The forearm of a 16 kg robot is a tube, and it needs a piece that joins it to the much wider elbow. Datum: the elbow's front face, on the forearm axis.

The elbow's face is 164 mm across, with a locating bore of 104 mm, 7 mm deep, and six M8 threads, 20 mm deep, on a 128 mm circle. The tube's rear face stands 120 mm ahead. It is 90 mm across, with a locating bore of 66.04 mm, 7 mm deep, and eight M6 threads on a 77 mm circle. Both patterns have a pair of threads on the horizontal. A 32 mm drive shaft turns along the axis.

The tube is fitted first, on the bench; the whole forearm is then bolted to the elbow from in front. Bending reaches 865 N m at the elbow. The outside meets scale and water. Needed: 300 a year.

A hollow cone follows the bending moment, wide at the elbow and narrow at the tube. I turn it from 6061-T6 bar. For 300 a year that saves a casting pattern, and both spigots come out true to one axis.

The cone falls from 164 to 93 mm. Inside it is 96 mm wide, closed by an 18 mm end wall with a 50 mm hole for the shaft. The tube's M6 screws go in from this hollow, before the elbow closes it.

The six M8 screws come from in front, through 28 mm of flange. Flutes 16 mm wide along the cone make room for their heads and the key. The most loaded one sees 4 × 865 / (6 × 0.128) = 4.5 kN.

The wall is thinnest beside the end wall, 105.6 mm outside and 92 inside. Even the full 865 N m gives only about 18 MPa there. The piece is tumbled and painted.

The part in OpenSCAD (millimetres):

```openscad
// Forearm bell. z runs forward along the forearm axis, with the elbow's front face at z = 84; x points down.

$fn = 96;

CLEAR_6 = 6.6;
CLEAR_8 = 9;
EDGE = 0.5;
WIDE_SLIP = 0.15;
BELL_X = 84;
BELL_D = 164;
BELL_SPIGOT = 104;
BELL_CIRCLE = 128;
TUBE_D = 90;
TUBE_X = 204;
TUBE_SPIGOT = 66;
TUBE_CIRCLE = 77;
FLUTE_D = 16;
FLUTE_BOTTOM = 112;
FLUTE_TOP = 182;
TUBE_SEAT = 186;
eps = 0.01;

// (diameter, z) corners, up the outside and back down the inside
BELL = [
    [BELL_SPIGOT - WIDE_SLIP, BELL_X - 5],
    [BELL_SPIGOT - WIDE_SLIP, BELL_X],
    [BELL_D, BELL_X],
    [BELL_D - 4, 108],
    [TUBE_D + 3, TUBE_X],
    [TUBE_SPIGOT, TUBE_X],
    [TUBE_SPIGOT, TUBE_X + 5],
    [50, TUBE_X + 5],
    [50, TUBE_SEAT],
    [92, TUBE_SEAT],
    [96, 170],
    [96, BELL_X - 5]
];

function unit(v) = v / norm(v);

// The (radius, z) corners of a turned section, with its square outer edges chamfered.
function outline(section, edge = EDGE) =
    let (points = [for (p = section) [p[0] / 2, p[1]]], n = len(points))
    [for (i = [0 : n - 1])
        let (
            here = points[i],
            a = unit(here - points[(i + n - 1) % n]),
            b = unit(points[(i + 1) % n] - here)
        )
        each cross(a, b) > 0.99 ? [here - a * edge, here + b * edge] : [here]
    ];

// n places on a bolt circle.
module ring(d, n, start = 0) {
    for (k = [0 : n - 1])
        rotate([0, 0, start + 360 * k / n])
            translate([d / 2, 0, 0])
                children();
}

// A round cut between two levels, running out through both faces.
module drill(d, bottom, top) {
    translate([0, 0, bottom - eps])
        cylinder(d = d, h = top - bottom + 2 * eps);
}

// A slot that opens outward from z.
module flute() {
    translate([0, 0, FLUTE_BOTTOM])
        linear_extrude(height = FLUTE_TOP - FLUTE_BOTTOM)
            hull() {
                circle(d = FLUTE_D);
                translate([0.3 * BELL_CIRCLE / 2, 0])
                    circle(d = FLUTE_D);
            }
}

difference() {
    rotate_extrude($fn = 288)
        polygon(outline(BELL));

    ring(BELL_CIRCLE, 6, 90) {
        flute();
        drill(CLEAR_8, BELL_X, FLUTE_BOTTOM);
    }

    ring(TUBE_CIRCLE, 8)
        drill(CLEAR_6, TUBE_SEAT, TUBE_X);
}
```
